A current sensor surrounds the lower bar of each pole in a 690 V circuit breaker, and its coils need a container in which they can be cast in resin. Measured from the middle of the bar's neck, which is 38 × 15.9 mm and upright, the case leaves 54.8 mm of width, 22.1 mm to the rear and 28.4 mm of height, and in front a tunnel for the lead ends at 23.6 mm, where it must squeeze the 2 mm flange of a silicone bush with a 5.2 mm shank, 7.5 mm above the container's lower face. Inside go a measuring ring, 50.6 × 34.2 mm outside, 42.6 × 26.2 mm inside and 12 mm high, and on it a transformer 50.1 × 40.5 mm and 9.6 mm high; the bar is live and hot, the coils are at low voltage, and 30,000 containers are needed a year.

The coils go in from one side and are then drowned in resin, so the housing is a trough round a window, open at the top. I mould it in glass-filled, flame-retardant PBT, which insulates and stands the warmth of the bar.

The window is 38.6 × 16.5 mm at its narrowest, 0.3 mm clear of the neck all round. Its wall, 1.2 mm thick, parts the live bar from the windings. With an outer wall of the same thickness, 54.6 × 44 mm outside leaves at least 5.1 mm beside the window for the ring's 4 mm.

The height is 28 mm. Floor and coils take 1.5 + 12 + 9.6 = 23.1 mm, and the other 4.9 mm leaves room for resin over the windings.

A 5 mm hole in the front wall takes the bush. That wall stands 21.8 mm from the bar's middle, so on the plain wall the tunnel's end would squeeze the flange by about 0.25 mm while the housing is centred on the bar. But nothing holds it there: the flange can push it back until its drafted rear wall lies on the case. From there to the tunnel's end is 45.7 mm, and from wall to wall the housing is 43.64 mm deep at the hole, which would leave 2.06 mm for the 2 mm flange, and no seal. The front wall therefore has a flat pad round the hole, 15 mm square and 0.4 mm high at the hole's axis, which the slide that forms the hole moulds too. It backs the whole flange and ends flush with the housing's lower face. With the housing pushed back, the flange is squeezed by 0.34 mm at the hole's axis and, as the pad leans by 0.5° there, by 0.27 mm at its lower edge; with the housing centred, by about 0.65 mm.

CAD program (CadQuery, mm):

```python
"""Sensor housing."""

from math import radians, tan
import cadquery as cq


def about(middle, width):
    return middle - width / 2, middle + width / 2


DRAFT = 0.5
ROOT_R = 1
SMALL_ROOT_R = 0.5
LEAD_Z = 38.5
LEAD_BUSH = (5, 15, 2)  # hole for the shank, flange and its thickness
LEAD_PAD_H = 0.4  # of the pad under the flange, at the hole's axis
BAR_T = 15.875
NECK_W = 38
NECK_Z = 31
SENSOR_W, SENSOR_Y, SENSOR_Z = 54.6, (-6, -50), (NECK_Z, 59)
SENSOR_SIZE, SENSOR_H, SENSOR_WINDOW = (SENSOR_W, SENSOR_Y[0] - SENSOR_Y[1]), SENSOR_Z[1] - SENSOR_Z[0], (NECK_W + 0.6, BAR_T + 0.6)
SENSOR_WALL = 1.2
SENSOR_FLOOR = 1.5
SENSOR_R = 4
RING_SIZE = (46.6, 30.2)
LEG_Y = about(0, RING_SIZE[1])
LEAD_EXIT = (0, LEAD_Z - SENSOR_Z[0])


def upright(sketch, zs, draft=DRAFT):
    """An (x, y) sketch that draws from the first z to the second."""
    return (
        cq.Workplane("XY", origin=(0, 0, zs[0]))
        .placeSketch(sketch)
        .extrude(zs[1] - zs[0], taper=draft)
    )


def centred(size, more, r):
    """A rectangle about the origin, larger by so much on each side."""
    return cq.Sketch().rect(size[0] + 2 * more, size[1] + 2 * more).vertices().fillet(r)


def sensor_room():
    """The trough between the housing's outer wall and the wall of its window."""
    return (
        upright(centred(SENSOR_SIZE, -SENSOR_WALL, SENSOR_R - SENSOR_WALL), (SENSOR_H, SENSOR_FLOOR))
        .cut(upright(centred(SENSOR_WINDOW, SENSOR_WALL + SENSOR_H * tan(radians(DRAFT)), SENSOR_WALL), (0, SENSOR_H)))
        .faces("<Z")
        .edges()
        .fillet(SMALL_ROOT_R)
    )


lead_bore = (
    cq.Workplane("XZ", origin=(0, LEG_Y[0], 0))
    .center(*LEAD_EXIT)
    .circle(LEAD_BUSH[0] / 2)
    .extrude(SENSOR_SIZE[1] + LEG_Y[0])
)

# Flat pad that keeps the bush's flange squeezed when the housing is pushed back; the slide of the hole moulds it
lead_pad = (
    cq.Workplane("XZ", origin=(0, LEG_Y[0], 0))
    .center(*LEAD_EXIT)
    .rect(LEAD_BUSH[1], LEAD_BUSH[1])
    .extrude(SENSOR_SIZE[1] / 2 - (SENSOR_H - LEAD_EXIT[1]) * tan(radians(DRAFT)) + LEAD_PAD_H + LEG_Y[0])
)

housing = (
    upright(centred(SENSOR_SIZE, 0, SENSOR_R), (SENSOR_H, 0))
    .union(lead_pad)
    .cut(upright(centred(SENSOR_WINDOW, SENSOR_H * tan(radians(DRAFT)), ROOT_R), (0, SENSOR_H)))
    .cut(sensor_room())
    .cut(lead_bore)
)

result = housing
```
